This piston drives a sprue gripper once in every moulding cycle, for millions of cycles, at 6 bar in a greased aluminium cylinder of 18 mm bore. Taking its resting place on a flat ring of 12 mm inside diameter as datum, it may rise until its upper face is 12.5 mm up, where the bore steps down to 16 mm and must stop it against 126 N. A 7.95 mm steel rod with an M4 thread in its end stands on it, centred, a spring 13 mm across in 1 mm wire presses on its top with 14 to 22 N, the seal is a 14 x 2 mm O-ring, and 100 are needed a year.

The piston rubs on an aluminium bore for millions of strokes, so I turn it from acetal, which doesn't score the bore. The outside is 17.85 mm, and outside, groove and rod seat are cut in one chucking so that they run true.

It is 6.5 mm long, which leaves 6 mm of travel to the step. The O-ring's groove is 2.7 mm wide, with 1.9 mm of acetal on each side. Its floor of 14.6 mm leaves the 2 mm cord 1.7 mm, a squeeze of 15%.

The rod stands in an 8 mm pilot, 1.5 mm deep, which centres it. A 4.5 mm hole passes an M4 screw from below. The spring sits on the flat around the pilot.

At the step, a ring from 16 mm to the edge of the 0.4 mm chamfer bears: 126 N on 27 mm² is 4.7 MPa, which acetal stands.

CAD program (build123d, mm):

```python
"""Piston."""

from build123d import *

UP = (Align.CENTER, Align.CENTER, Align.MIN)
M4_CLEAR = 4.5
PISTON_BORE = 18
GUIDE_BORE = 8
PISTON_D, PISTON_L, PISTON_GROOVE_D, PISTON_GROOVE_W, PISTON_PILOT = PISTON_BORE - 0.15, 6.5, 14.6, 2.7, 1.5

with BuildPart() as piston:
    Cylinder(PISTON_D / 2, PISTON_L, align=UP)
    chamfer(piston.edges().filter_by(GeomType.CIRCLE), 0.4)
    with BuildSketch(Plane.XY.offset(PISTON_L / 2)):
        Circle(PISTON_BORE / 2)
        Circle(PISTON_GROOVE_D / 2, mode=Mode.SUBTRACT)
    extrude(amount=PISTON_GROOVE_W / 2, both=True, mode=Mode.SUBTRACT)
    with Locations((0, 0, PISTON_L)):
        CounterBoreHole(M4_CLEAR / 2, GUIDE_BORE / 2, PISTON_PILOT)  # centres the rod

result = piston.part
```
